The ball grille of a vocal microphone needs a ring that joins it to the handle and lets users unscrew it for cleaning. Take the handle's mouth as datum.

Below it, the handle has an M28 x 1 female thread, 9 mm deep, and a rubber flange lies 7.3 mm down that must not be squeezed. The mouth is 32 mm across. Above it sits a cup of bare steel wire cloth, 0.7 mm thick, with a 27 mm hole in its floor.

The capsule stays in the handle when the grille comes off. Its head is 23 mm across and must pass through the ring. The grille gets dropped and gripped hard, and the joint to the cloth must conduct, for screening. 30,000 a year.

The joint to steel cloth has to be strong and conduct, so I solder it, and the ring is mild steel, turned with its thread.

The bore is 24 mm, which lets the 23 mm capsule through with 0.5 mm a side. The threaded neck reaches 7 mm into the handle and so stops 0.3 mm short of the rubber. Its top 2 mm are relieved, so the thread tool runs out and the flange can seat flat. The wall there is 1.3 mm, the thinnest place.

The flange is 32 mm across, to match the handle's mouth, and 2 mm thick. Above it a lip of 26.8 mm stands 1.5 mm high. It centres the cup's 27 mm hole and leaves 0.1 mm all round, a gap that draws solder in. Since the lip is taller than the cloth is thick, the solder can also form a fillet against it.

CAD program (CadQuery, mm):

```python
"""Grille ring. The flange stands on z = 0, with the M28 x 1 thread below it.."""

import cadquery as cq

RELIEF = 2
THREAD_LEAD = 0.7
MOUTH_R = 16
GRILLE_THREAD = 28
GRILLE_IN = 7
BOWL_HOLE = 27
FLANGE_T = 2
RING_LIP = 1.5
CAPSULE_D = 23

RING_BORE = CAPSULE_D + 1

r, bore, neck = GRILLE_THREAD / 2, RING_BORE / 2, GRILLE_THREAD / 2 - THREAD_LEAD
ring = (
    cq.Workplane("XZ")
    .polyline([
        (bore, -GRILLE_IN),
        (neck, -GRILLE_IN),
        (r, THREAD_LEAD - GRILLE_IN),
        (r, -RELIEF),
        (neck, -RELIEF),
        (neck, 0),
        (MOUTH_R, 0),
        (MOUTH_R, FLANGE_T),
        (BOWL_HOLE / 2 - 0.1, FLANGE_T),
        (BOWL_HOLE / 2 - 0.1, FLANGE_T + RING_LIP),
        (bore, FLANGE_T + RING_LIP),
    ])
    .close()
    .revolve(360, (0, 0, 0), (0, 1, 0))
)

result = ring
```
